A compound gear is wanted for the middle of a four-mesh reducer, 2,000,000 a year. It turns on a 1.0 mm steel pin and rests on a flange 1.6 across, which is z = 0. A plate at z = 5.6 limits it; end play is 0.2.

The drive comes from an acetal pinion 5.48 mm away: 11 teeth, module 0.33, 20°, shift +0.5, from z = 1.6 to 3.6. The ratio is 2:1. Above that pinion sits its wheel, of tip radius 4.28, from 3.6 to 4.8.

Your gear drives an acetal wheel 5.83 mm away: 26 teeth, module 0.32, shift +0.3, from z = 0 to 1.3. The ratio is 26:9. Above it rises a pinion of tip radius 1.78.

Speed is 134 rpm. Torque is 3.8 mN m, and 10.4 when someone forces the output. Expect grease, damp air and up to 75 °C.

The gear is moulded in unfilled PEEK, in an easy-flow grade that fills a nine-tooth pinion of module 0.32. Greased, it runs well on its acetal neighbours. PA6 would do so too for far less money, but its teeth are too weak here, and the gear takes only 0.09 g of PEEK.

The heights follow from the mates. The pinion points down, with teeth from z = 0.1 to 1.8, and the 22-tooth wheel lies from 1.8 to 3.3, inside the driving pinion's length. Above it only a 2.1 hub can pass the first wheel, which comes within 1.21 mm of this axis; that leaves 0.16. The wheel's tip radius of 3.84 also clears the neighbouring 1.78 pinion, by 0.21.

The pinion is shifted by +0.4 to strengthen its roots, and 0.64 mm of plastic remains between root and bore. It is the weak place. Forced, and raised by its end play, it carries 7.2 N on 1.0 mm of face, about 56 MPa with a form factor of 0.4, which is above the yield of damp PA6. That yield is about 45 MPa at room temperature and less at 75 °C, so one forced turn can bend such teeth for good: in PA6 the gear misses its overload by a quarter or more. Hence the PEEK, which yields near 100 MPa, and still above 70 at 75 °C: even hot, it bears the 56 MPa with a quarter to spare. The mould is cut for PEEK's shrinkage.

The hub ends at 5.4. A 0.1 recess round the thrust face keeps gate marks clear.

The model, in build123d:

```python
"""Second gear, moulded in unfilled PEEK: a forced output would bend PA6 teeth."""

from math import acos, cos, degrees, pi, radians, sin, tan
from build123d import *

ON_Z = (Align.CENTER, Align.CENTER, Align.MIN)
SMALL_LEAD_IN = 0.1
CAN_H = 19
CAN_T = 0.7
FOIL_T = 0.1
FRONT_T = 0.8
POLE_T = 0.6
BAY_H = 4.6
GEAR_PLATE_T = 0.6
PIN_D = 1
PIN_PLAY = 0.05  # pushed apart through all their play, the gears keep a contact ratio of 1.15 or more
PIN_FLANGE_D = 1.6
PIN_FLANGE_H = 0.3
PRESSURE_ANGLE = 20
WHEEL_ADDENDUM = 1.15  # modules; long teeth stay in mesh over the play of the pins
SECOND_WHEEL = (0.33, 22, -0.5)
SECOND_PINION = (0.32, 9, 0.4)
END_PLAY = 0.2
SECOND_HUB_D = 2.1
THIRD_FACE = (0, 1.3)
SECOND_FACE = (1.8, 3.3)
DISH_DEEP, DISH_RIM = 0.2, 0.8
GATE_RECESS = 0.1
CAN_Z = FOIL_T
FACE_Z = CAN_Z + CAN_H
FRONT_Z = FACE_Z - FRONT_T
MIDDLE_Z = CAN_Z + CAN_T + BAY_H + POLE_T
BOBBIN_END = POLE_T + BAY_H
GEAR_PLATE_Z = MIDDLE_Z + BOBBIN_END + POLE_T
GEAR_Z = GEAR_PLATE_Z + GEAR_PLATE_T + PIN_FLANGE_H
GEAR_L = FRONT_Z - END_PLAY - GEAR_Z


def polar(radius, angle):
    return radius * cos(radians(angle)), radius * sin(radians(angle))


def root_and_tip(gear, addendum=1):
    module, count, shift = gear
    return module * (count / 2 + shift - 1.25), module * (count / 2 + shift + addendum)


def teeth(gear, addendum=1):
    """Outline of an involute spur gear with rounded roots, a tooth on +x."""
    module, count, shift = gear
    alpha = radians(PRESSURE_ANGLE)
    base = module * count / 2 * cos(alpha)
    root, tip = root_and_tip(gear, addendum)

    def half_angle(r):
        roll = acos(min(base / r, 1))
        return degrees((pi / 2 + 2 * shift * tan(alpha)) / count + tan(alpha) - alpha - tan(roll) + roll)

    clear = root + 0.25 * module
    start = max(base, clear)
    radii = [start + (tip - start) * f for f in (0, 0.15, 0.4, 0.7, 1)]
    foot, pitch = half_angle(start), 360 / count
    with BuildSketch() as outline:
        with BuildLine():
            for at in (k * pitch for k in range(count)):
                for side in (-1, 1):
                    Spline(*[polar(r, at + side * half_angle(r)) for r in radii])
                    if clear < base:
                        Line(polar(clear, at + side * foot), polar(base, at + side * foot))
                ThreePointArc(polar(tip, at - half_angle(tip)), polar(tip, at), polar(tip, at + half_angle(tip)))
                ThreePointArc(polar(clear, at + foot), polar(root, at + pitch / 2), polar(clear, at + pitch - foot))
        make_face()
    return outline.sketch


def ring(outside, bore, height):
    with BuildPart() as tube:
        with BuildSketch():
            Circle(outside / 2)
            Circle(bore / 2, mode=Mode.SUBTRACT)
        extrude(amount=height)
    return tube.part


wheel = SECOND_WHEEL
face = SECOND_FACE
pinion = SECOND_PINION
pinion_face = (THIRD_FACE[0], SECOND_FACE[0])
hub_d = SECOND_HUB_D

rim = root_and_tip(wheel)[0] - DISH_RIM
with BuildPart() as gear:
    with BuildSketch(Plane.XY.offset(face[0])):
        add(teeth(wheel, WHEEL_ADDENDUM))
    extrude(amount=face[1] - face[0])
    with BuildSketch(Plane.XZ):
        inner = (root_and_tip(pinion)[1] if pinion_face[1] > face[1] else hub_d / 2) + DISH_DEEP
        with Locations((inner, face[1])):
            SlotOverall(rim - inner, 2 * DISH_DEEP, align=(Align.MIN, Align.CENTER))
    revolve(axis=Axis.Z, mode=Mode.SUBTRACT)
    with BuildSketch(Plane.XY.offset(pinion_face[0])):
        add(teeth(pinion))
    extrude(amount=pinion_face[1] - pinion_face[0])
    Cylinder(hub_d / 2, GEAR_L, align=ON_Z)
    # Round the lower thrust face, a recess for the gates
    add(ring(2 * rim, PIN_FLANGE_D, GATE_RECESS), mode=Mode.SUBTRACT)
    bore = (PIN_D + PIN_PLAY) / 2
    Cylinder(bore, GEAR_L, align=ON_Z, mode=Mode.SUBTRACT)
    Cone(bore + SMALL_LEAD_IN, bore, SMALL_LEAD_IN, align=ON_Z, mode=Mode.SUBTRACT)

result = gear.part
```
